On top of a dry vacuum pump's filter housing, this part takes in the suction air and holds the bleed valve. Datum: middle of its foot, x toward the hood, y toward the motor, z up.

- Housing: gasketed face with a 26 × 54 mm air slot at x −7, y −2.5. M5 threads at x 20, y ±39 and ±117. M5 screws rise 8.5 mm past the foot at x −16.5, y −59 and 78.
- Hose: G1 male end from above at x 28, y −82, z 68, sealing on a 44 mm flat.
- Valve: G1 1/2 male, 15 mm long, with a 2.5 mm O-ring on its 44.5 mm neck. It enters at x −11, y −82, z 34 and points away from the hood, 25° up.
- The hood's edge starts at x 28 and leans away 23° from upright. Its roof, at z 69 to 72, should carry on.
- 80 kPa vacuum.
- 2,000 a year; deburring barrel 300 mm.

The part is a hollow box that leans with the hood's edge and continues its roof. It is open at the foot, so one steel core can shape the inside and draw out along the lean. That suits gravity die casting in A356, with 5 mm walls. At 259 mm long it fits the barrel.

Four columns inside carry the M5 screws from above. Their heads sit at z 64, sunk into the roof. The columns also prop the roof: over the 40 mm between its walls, vacuum gives about 0.75 × 0.08 × 40²/5² = 4 MPa.

The two from below go into tapped pads near the edge away from the hood, so the gasket is squeezed there too.

A 5 mm wall is too thin for pipe threads. The casting is 16 mm thick under the hose port and about as thick at the valve. The hose port's drill goes 24.5 mm deep, past that thickness, and cuts into the wall on the hood's side. It leaves 1.9 mm there, over a width of 19 mm. This is the thinnest spot, but it bears the vacuum: about 0.75 × 0.08 × 19²/1.9² = 6 MPa. The valve port's 48.5 mm seat squeezes the O-ring to 2 mm.

CAD program (build123d, mm):

```python
"""Manifold."""

from functools import cache
from math import copysign, cos, radians, tan
from build123d import *

G1, G1_5, VALVE_THREAD = 33.25, 47.8, 52  # major diameters of ISO 228 G1 and G1 1/2, and of M52 x 1.5
PITCH = {4: 0.7, 5: 0.8, 6: 1, 8: 1.25, 12: 1.75, VALVE_THREAD: 1.5, G1: 2.309, G1_5: 2.309}
CORE = {4: 3.3, 5: 4.2, 6: 5, 8: 6.8, 12: 10.2, VALVE_THREAD: 50.4, G1: 30.75, G1_5: 45.25}
CLEAR = {5: 5.5, 6: 6.6, 8: 9}
GAP = 1.6
GLAND_W = 4.5
GLAND_OUT = 48.5
GLAND_MOUTH = 50
DRAFT = 1
CAST_WALL = 5
STOCK = 1.5
BAND_Z = 205
BAND_H = 174
STEP = 5
BODY_L = 264
MANIFOLD_AT, MANIFOLD_W, MANIFOLD_L, LEAN = (-129, (BODY_L + STEP) / 2, BAND_Z + BAND_H / 2 + GAP), 54, BODY_L - STEP, 24
MANIFOLD_SCREWS, MANIFOLD_SEAT = [(20, (i - 1.5) * 78) for i in range(4)], 64
UNDER_SCREWS, UNDER_TAP = [(-16.5, y) for y in (-59, 78)], 10  # from the filter chamber, to squeeze the gasket's outer edge
INLET_AT, INLET_SPOT, INLET_PAD, INLET_TAP = (28, -82, 68), 44, 16, 21  # ISO 1179-1 port G1, spot-faced for a bonded seal
PORT_WALL, PORT_TAP = 15, 19
VALVE_UP = 38
HOOD_L = BODY_L - STEP
HOOD_X = 151
HOOD_H = 322
HOOD_R = 1090
CROWN_X = -65
HOOD_DRAFT = 0.6  # its walls and ribs taper toward the front


def slope(length, angle=DRAFT):
    return length * tan(radians(angle))


def facing(way, x=0, y=0, z=0):
    """A frame whose z looks to the front, back, left, right, up or down."""
    x_dir, z_dir = {"front": ((1, 0, 0), (0, -1, 0)), "back": ((1, 0, 0), (0, 1, 0)), "left": ((0, -1, 0), (-1, 0, 0)),
                    "right": ((0, 1, 0), (1, 0, 0)), "up": ((1, 0, 0), (0, 0, 1)), "down": ((1, 0, 0), (0, 0, -1))}[way]
    return Plane((x, y, z), x_dir, z_dir).location


def on(frame, points, z=0):
    return [frame * Pos(x, y, z) for x, y in points]


def drafted(outline, z0, z1, draft=DRAFT):
    """The outline at z0, narrowing toward z1."""
    with BuildPart() as block:
        extrude(outline, amount=abs(z1 - z0), taper=draft)
        if z1 < z0:
            mirror(about=Plane.XY, mode=Mode.REPLACE)
    return Pos(0, 0, z0) * block.part


def pad(size, radius, z0, z1, at=(0, 0), draft=DRAFT):
    with BuildSketch() as outline, Locations(at):
        RectangleRounded(*size, radius) if radius else Rectangle(*size)
    return drafted(outline.sketch, z0, z1, draft)


def turned(*points):
    with BuildPart() as solid:
        with BuildSketch(Plane.XZ):
            Polygon(*points, align=None)
        revolve(axis=Axis.Z)
    return solid.part


def tube(inside, outside, z0, z1):
    return turned((inside / 2, z0), (outside / 2, z0), (outside / 2, z1), (inside / 2, z1))


def put(solid, places, mode=Mode.ADD):
    add([place * solid for place in places], mode=mode)


def cut(*solids):
    add(solids, mode=Mode.SUBTRACT)


def bore(places, d, depth):
    put(tube(0, d, -depth, 0), places, Mode.SUBTRACT)


def drill(places, d, depth):
    put(turned((0, 0), (d / 2, 0), (d / 2, -depth), (0, -depth - slope(d / 2, 20))), places, Mode.SUBTRACT)


def tap(places, size, depth):
    drill(places, CORE[size], depth + 3 * PITCH[size])
    bore(places, size, depth)


def lead_in(places, mouth, angle=30):
    put(turned((0, 0), (mouth / 2, 0), (mouth / 2 - slope(4, angle), -4), (0, -4)), places, Mode.SUBTRACT)


def sealed_port(place, drilled, tapped):
    """ISO 228 G1 1/2, with a seat for an O-ring."""
    for d, depth in ((CORE[G1_5], drilled), (G1_5, tapped), (GLAND_OUT, GLAND_W)):
        cut(place * tube(0, d, -depth, 1))
    lead_in([place * Pos(Z=1)], GLAND_MOUTH + slope(2, 30))


HERE = Location()
VALVE_PORT = Pos(-MANIFOLD_W / 2, INLET_AT[1]) * Rot(0, LEAN + DRAFT, 0) * facing("left", z=VALVE_UP)


def arch(height, radius, x0, x1, crown=0):
    """The outline between two like arcs, from x0 to x1."""
    with BuildSketch() as outline:
        with Locations(((x0 + x1) / 2, 0)):
            Rectangle(x1 - x0, 2 * height)
        for side in (-1, 1):
            with Locations((crown, side * (radius - height / 2))):
                Circle(radius, mode=Mode.INTERSECT)
    return outline.sketch


@cache
def hood_body(wall=0):
    with BuildSketch() as outline:
        add(arch(HOOD_H - 2 * wall, HOOD_R, -200, HOOD_X - wall, CROWN_X))
        fillet(outline.vertices(), 4 if wall else 6)
    return drafted(outline.sketch, 0, HOOD_L - wall, HOOD_DRAFT)


def manifold_body(wall=0):
    """It leans toward the hood, and carries on the hood's roof."""
    size = (MANIFOLD_W * cos(radians(LEAN)) - 2 * wall + slope(40), MANIFOLD_L - 2 * wall)
    with BuildPart() as body:
        add(Pos(slope(slope(MANIFOLD_W / 2), LEAN), 0) * Rot(0, LEAN, 0) * pad(size, 3.5, -20, 100))
        add(Pos(-Vector(MANIFOLD_AT)) * facing("front", 0, BODY_L, BAND_Z - wall) * hood_body(), mode=Mode.INTERSECT)
        split(bisect_by=Plane.XY.offset(-STOCK))
    return body.part


def manifold_room():
    with BuildPart() as room:
        add(manifold_body(CAST_WALL))
        cut(*[pad((70, 15), 7, 80, -10, (x + 27.5, y), 1.2) for x, y in MANIFOLD_SCREWS[1:3]])  # webs round the screws
        cut(*[pad((70, 35), 7, 80, -10, (x + 27.5, y + copysign(10, y)), 1.2) for x, y in MANIFOLD_SCREWS[::3]])
        cut(pad((120, 100), 0, 80, INLET_AT[2] - INLET_PAD, (INLET_AT[0], INLET_AT[1] - 26), 3))  # pads for the threads
        for width, y in ((58, INLET_AT[1]), (16, UNDER_SCREWS[1][1])):
            cut(Rot(0, LEAN, 0) * pad((2 * PORT_WALL + 3, width), 5, 100, -30, (-MANIFOLD_W / 2 * cos(radians(LEAN)), y)))
    return room.part


def manifold_casting():
    with BuildPart() as casting:
        add(manifold_body())
        cut(manifold_room())
    return casting.part


with BuildPart() as manifold:
    add(manifold_casting())
    split(bisect_by=Plane.XY)
    bore(on(HERE, MANIFOLD_SCREWS, MANIFOLD_SEAT), CLEAR[5], MANIFOLD_SEAT)
    bore(on(HERE, MANIFOLD_SCREWS, MANIFOLD_SEAT + 10), 9.5, 10)
    tap([facing("down", *place) for place in UNDER_SCREWS], 5, UNDER_TAP)
    cut(Pos(INLET_AT) * tube(0, INLET_SPOT, 0, 10))
    bore([Pos(INLET_AT)], CORE[G1], INLET_TAP + 3.5)
    bore([Pos(INLET_AT)], G1, INLET_TAP)
    sealed_port(VALVE_PORT, PORT_TAP + 3.5, PORT_TAP)

result = manifold.part
```
